Ten a year of these uprights hold up the front of a welded robot tower. Heights are from the floor. The upright stands on a 25 mm square rail whose top is at 87 mm, and at its head a hollow 25 mm square rail, with a 3 mm vent of its own, runs back with its top at 685 mm. A level rail meets its rear face with its top at 240 mm, and a brace 30 degrees from upright meets the same face at 631 mm. Cross tubes 25 mm square join its inner face, with their tops at 435 and 685 mm. Someone may catch the tower by its top, at 885 mm, with 50 N sideways.

Every neighbour is 25 mm wide, so a 25 mm square tube gives each of them a full flat face to be welded to. I check the wall with a case worse than any real one: a single post takes the whole 50 N at 885 mm, as a cantilever from the rail at 87 mm. That is 50 x 0.798 = 40 N m. With a 1.2 mm wall the section modulus is about 830 mm³, so the stress is 48 MPa, well inside mild steel's 235 MPa.

The foot is sawn square. The head is mitred at 45 degrees, which leaves a closed corner without a cap. The front face becomes 598 mm long and the rear face 573 mm. As the mitre leaves post and upper rail open to each other, the rail's vent serves both. The post needs no hole, and stays whole where it bends most.

The model, in CadQuery:

```python
"""Front post, lying along x: its foot, 87 mm above the floor, is at x = 0, and its front face is at y = +12.5."""

import math
import cadquery as cq

TUBE = 25
WALL = 1.2
INSIDE_R = 0.8
HALF = TUBE / 2
BASE_Z = 87
DECK_Z = 685
LENGTH = DECK_Z - HALF - BASE_Z  # on the centreline
MITRE = 45

# Square tube along x, with room for the mitre
outside = (
    cq.Workplane("YZ")
    .rect(TUBE, TUBE)
    .extrude(LENGTH + TUBE)
    .edges("|X")
    .fillet(INSIDE_R + WALL)
)
inside = (
    cq.Workplane("YZ")
    .rect(TUBE - 2 * WALL, TUBE - 2 * WALL)
    .extrude(LENGTH + TUBE)
    .edges("|X")
    .fillet(INSIDE_R)
)

# A mitre moves the cut by tan(mitre) x y
shift = TUBE * math.tan(math.radians(MITRE))
offcut = (
    cq.Workplane("XY")
    .polyline([
        (LENGTH - shift, -TUBE),
        (LENGTH + shift, TUBE),
        (LENGTH + 2 * TUBE, TUBE),
        (LENGTH + 2 * TUBE, -TUBE),
    ])
    .close()
    .extrude(TUBE, both=True)
)

result = outside.cut(inside).cut(offcut)
```
